- Job: carry two rotors of a quadcopter, one at each end, across its body.
- Datum: the middle of the piece, x along it.
- Body: an open-topped channel 10.4 mm wide and 10 mm deep, under a flat lid. M3 threads in its floor at x = ±24, reached from above before the lid goes on.
- Motors: on top at x = ±104, over a 2 mm plate. Each has two M3 threads at ±8 mm along x, and takes 3 mm of screw from below.
- Legs: flat plates on both sides, joined by horizontal M3 bolts at mid-height, x = ±87 and ±115.
- Load: each rotor pulls up with 9 N at most. A hard landing pushes up with 20 N at a leg, centred on x = ±101.
- Dry use, frequent knocks. 400 a year.

A square tube fills the channel and gives flat seats for motor, lid and legs. It is bought as 10 x 10 x 1 mm 6063-T6, sawn to 238 mm and drilled.

The 8 mm bore has room for M3 button heads, 5.7 mm across. So every vertical screw has its head inside: a 3.4 mm hole in the wall it clamps and a 6.2 mm hole opposite, which passes the head. The body bolts enter from above and the motor screws from below. Nothing stands proud under the lid.

The worst section is at x = ±24, where both walls are drilled and about 290 mm⁴ remain. The landing load gives the higher stress there, 20 × (101 - 24) × 5.5 / 290 = 29 MPa, far below yield. The leg bolts cross in plain 3.4 mm holes, and the outer one keeps 2.3 mm of metal to the tube's end. Once the motor screws are in, a printed filler 7.8 mm wide is pushed into each end of the bore, so that the leg bolts don't crush the tube.

The part in FreeCAD (millimetres):

```python
"""Cross tube."""

import FreeCAD as App
import Part
from FreeCAD import Vector

ROTOR_X = 104
M3_CLEAR = 3.4
TUBE, TUBE_WALL, TUBE_L = 10, 1, 238
TUBE_BOLT_X = 24  # through the tube's lower wall into the channel's floor
ACCESS_D = 6.2  # passes the head of a motor screw or tube bolt
LEG_X, LEG_BOLT_PITCH = 101, 28
MOTOR_HOLE_R = 8

UP = Vector(0, 0, 1)
DOWN = Vector(0, 0, -1)

bore = TUBE - 2 * TUBE_WALL
tube = Part.makeBox(TUBE_L, TUBE, TUBE, Vector(-TUBE_L / 2, -TUBE / 2, -TUBE / 2))
tube = tube.cut(Part.makeBox(TUBE_L, bore, bore, Vector(-TUBE_L / 2, -bore / 2, -bore / 2)))

holes = []
for side in (-1, 1):
    for dx in (-LEG_BOLT_PITCH / 2, LEG_BOLT_PITCH / 2):
        start = Vector(side * LEG_X + dx, -TUBE, 0)
        holes.append(Part.makeCylinder(M3_CLEAR / 2, 2 * TUBE, start, Vector(0, 1, 0)))

    center = Vector(side * TUBE_BOLT_X, 0, 0)
    holes.append(Part.makeCylinder(M3_CLEAR / 2, TUBE, center, DOWN))
    holes.append(Part.makeCylinder(ACCESS_D / 2, TUBE, center, UP))

    for dx in (-MOTOR_HOLE_R, MOTOR_HOLE_R):
        center = Vector(side * ROTOR_X + dx, 0, 0)
        holes.append(Part.makeCylinder(M3_CLEAR / 2, TUBE, center, UP))
        holes.append(Part.makeCylinder(ACCESS_D / 2, TUBE, center, DOWN))

for hole in holes:
    tube = tube.cut(hole)

result = tube
Part.show(result)
```
